One gear in a pool cleaner passes the turbine's torque to two wheel shafts that meet end to end. From the inner face of the right shaft's bearing: that shaft's spline runs from 0 to 20 mm, with six keys that at 0 are 2.4 wide, 9.8 across and 7.4 at the root; all its sides taper in by 0.6° toward 20 mm. The left shaft ends in an 11.6 mm ball with four lobes 3 mm wide, centred at 28.5 mm, and swings up to 2.5° while turning. The driving idler lies from 24 to 32 mm, 32.5 mm off the axis: module 1.25, 26 teeth, 20°. A housing bore of 16.1 mm surrounds the first 2 mm, and only the bearing's inner ring, 12.9 across, may be touched. Either shaft may take the whole peak torque of 0.23 N m at about 160 rpm, in sandy pool water without grease. Yearly need: 30,000.

With module 1.25 and 32.5 mm between centres, the gear has 26 teeth like its idler. I make it 8 mm wide in acetal, which runs wet against acetal; the tooth force is only 0.23 / 0.01625 = 14 N.

The two shafts need different sockets. A sleeve fits the full 20 mm of spline with 0.1 mm of play, because the right shaft alone must carry the gear, which overhangs its bearing by 28 mm. The other end is a cross-shaped socket, 12.1 across with slots 3.6 wide, so the lobes can drive and still swing. A 2.5 mm floor separates the two.

The sleeve narrows to 12.6 mm at the bearing, so it meets the inner ring only. Between hub and rim the gear is cored from both faces to a 2.5 mm web, which keeps the sections even and the teeth round as the moulding cools.

CAD program (build123d, mm):

```python
"""Drive gear, built along z. The inner face of the right shaft's bearing lies at z = -66, and the left shaft is toward +z."""

import math
from collections import namedtuple
from build123d import *

WALL = 2.5
RIB = 2.0
DRAFT = 0.6
Teeth = namedtuple("Teeth", "module count shift backlash dedendum", defaults=(0.1, 1.25))
IDLER = Teeth(1.25, 26, 0)
PRESSURE_ANGLE = 20
ADDENDUM = 1
GEAR_X = -42
GEAR_W = 8
SLEEVE_X = (-107, -64)
INNER_BEARING_X = SLEEVE_X[1] - 2
SPLINE_D, SPLINE_ROOT_D, SPLINE_W, SPLINE_END_X = 9.8, 7.4, 2.4, -46
BALL_X, BALL_D, LOBE_W = -37.5, 11.6, 3
PLAN = Plane.XY
FRONT = Plane.XZ
ADD, CUT, KEEP = Mode.ADD, Mode.SUBTRACT, Mode.INTERSECT
SIDES = (-1, 1)
Via = namedtuple("Via", "u v")


def polar(r, angle, centre=(0, 0)):
    return centre[0] + r * math.cos(math.radians(angle)), centre[1] + r * math.sin(math.radians(angle))


def lean(length, angle=DRAFT):
    return length * math.tan(math.radians(angle))


def outline(*points):
    """A closed sketch. A Via point bends its edge into an arc; a third number rounds that corner."""
    edges = []
    for k, start in enumerate(points):
        after, next_after = points[(k + 1) % len(points)], points[(k + 2) % len(points)]
        if isinstance(after, Via):
            edges.append(Edge.make_three_point_arc(start[:2], tuple(after), next_after[:2]))
        elif not isinstance(start, Via):
            edges.append(Edge.make_line(start[:2], after[:2]))
    with BuildSketch() as sketch:
        add(Face(Wire(edges)))
        for corner in (p for p in points if len(p) == 3):
            fillet(sketch.vertices().sort_by_distance((*corner[:2], 0))[0], corner[2])
    return sketch.sketch


def box(u0, u1, v0, v1, radius=0):
    corners = [(u0, v0), (u1, v0), (u1, v1), (u0, v1)]
    return outline(*[(*c, radius) if radius else c for c in corners])


def discs(d, *centres):
    with BuildSketch() as sketch:
        with Locations(*centres or [(0, 0)]):
            Circle(d / 2)
    return sketch.sketch


def around(sketch, count, start=0):
    with BuildSketch() as pattern:
        with PolarLocations(0, count, start):
            add(sketch)
    return pattern.sketch


def merged(*sketches, less=(), within=None):
    with BuildSketch() as sketch:
        add(sketches)
        if less:
            add(less, mode=CUT)
        if within:
            add(within, mode=KEEP)
    return sketch.sketch


def drafted(sketch, plane, start, end, angle=DRAFT):
    """The sketch extruded from start to end along the plane's normal; its sides lean in by the draft angle."""
    solids = []
    for face in sketch.faces():
        solid = Solid.extrude(face, (0, 0, abs(end - start)))
        if angle:
            solid = solid.draft([f for f in solid.faces() if abs(f.normal_at().Z) < 0.5], Plane.XY, angle)
        solids.append((solid if end > start else solid.mirror(Plane.XY)).moved(plane.offset(start).location))
    return Compound(solids)


def pad(sketch, plane, start, end, mode=ADD, angle=DRAFT):
    add(drafted(sketch, plane, start, end, angle), mode=mode)


def straight(sketch, plane, start, end, mode=ADD):
    extrude(plane.offset(start) * sketch, amount=end - start, dir=plane.z_dir, mode=mode)


def turned(*points, plane=PLAN, mode=ADD):
    """Revolves a half section, given as (radius, height), about the plane's normal."""
    revolve(plane.location * FRONT.location * outline(*points), Axis(plane.origin, plane.z_dir), mode=mode)


def gear_outline(teeth, phase=0, thinner=0.0, internal=False, root_radius=0.0):
    """Involute teeth, one of them at the phase angle. Internal: the room inside a ring gear, with a gap at that angle."""
    m, count, shift, backlash, dedendum = teeth
    alpha, pitch_r = math.radians(PRESSURE_ANGLE), m * count / 2
    base_r = pitch_r * math.cos(alpha)
    out, inward, play = (dedendum, ADDENDUM, -backlash) if internal else (ADDENDUM, dedendum, backlash)
    tip, root = pitch_r + m * (shift + out) - thinner, pitch_r + m * (shift - inward) - thinner
    thickness = m * (math.pi / 2 + 2 * shift * math.tan(alpha) - play) - 2 * thinner

    def half(r):
        at = math.acos(min(base_r / r, 1))
        return math.degrees(thickness / 2 / pitch_r + math.tan(alpha) - alpha - math.tan(at) + at)

    foot = base_r if base_r > root + 0.3 else root
    middle = (foot + tip) / 2
    points = []
    for k in range(count):
        for way in SIDES:
            at = lambda r: polar(r, phase + 360 * k / count + way * half(r))
            corner = (*at(root), root_radius) if root_radius else at(root)
            flank = [corner] * (foot > root) + [at(foot), Via(*at(middle)), at(tip)]
            points += flank[::-way]
    return outline(*points)


def root_r(teeth):
    return teeth.module * (teeth.count / 2 + teeth.shift - teeth.dedendum)


def web_recess(inner_r, outer_r, face, floor):
    """Cores a gear out from one face down to its web."""
    slim = lean(abs(face - floor), 2)
    turned((inner_r, face), (outer_r, face), (outer_r - slim, floor), (inner_r + slim, floor), mode=CUT)


def spline(play=0.0):
    return merged(discs(SPLINE_ROOT_D + 2 * play), around(box(0, SPLINE_D, -SPLINE_W / 2 - play, SPLINE_W / 2 + play), 6),
                  within=discs(SPLINE_D + 2 * play))


def lobes(width):
    root, tip = width / 2 + 0.1, width / 2 - 0.1
    return around(outline((0, -root), (BALL_D, -tip), (BALL_D, tip), (0, root)), 4)


middle, face, socket_end = GEAR_X + GEAR_W / 2, GEAR_X + GEAR_W, BALL_X - BALL_D / 2
hub_r, sleeve_r = BALL_D / 2 + RIB, SPLINE_D / 2 + RIB
with BuildPart() as part:
    straight(gear_outline(IDLER), PLAN, GEAR_X, face)
    turned((0, INNER_BEARING_X), (sleeve_r - 0.6, INNER_BEARING_X), (sleeve_r - 0.3, INNER_BEARING_X + 1), (sleeve_r, SPLINE_END_X - 1),
           (hub_r - 0.1, SPLINE_END_X + 2), (hub_r, GEAR_X),
           (hub_r, face), (hub_r - 0.1, face + 2), (0, face + 2))
    for side in SIDES:
        web_recess(hub_r, root_r(IDLER) - RIB, middle + side * GEAR_W / 2, middle + side * WALL / 2)
    pad(spline(0.1), PLAN, INNER_BEARING_X, SPLINE_END_X + 0.2, CUT, 0.5)
    pad(merged(lobes(LOBE_W + 0.6), discs(BALL_D - 3), within=discs(BALL_D + 0.5)), PLAN, face + 2, socket_end, CUT, 0.5)

result = part.part
```
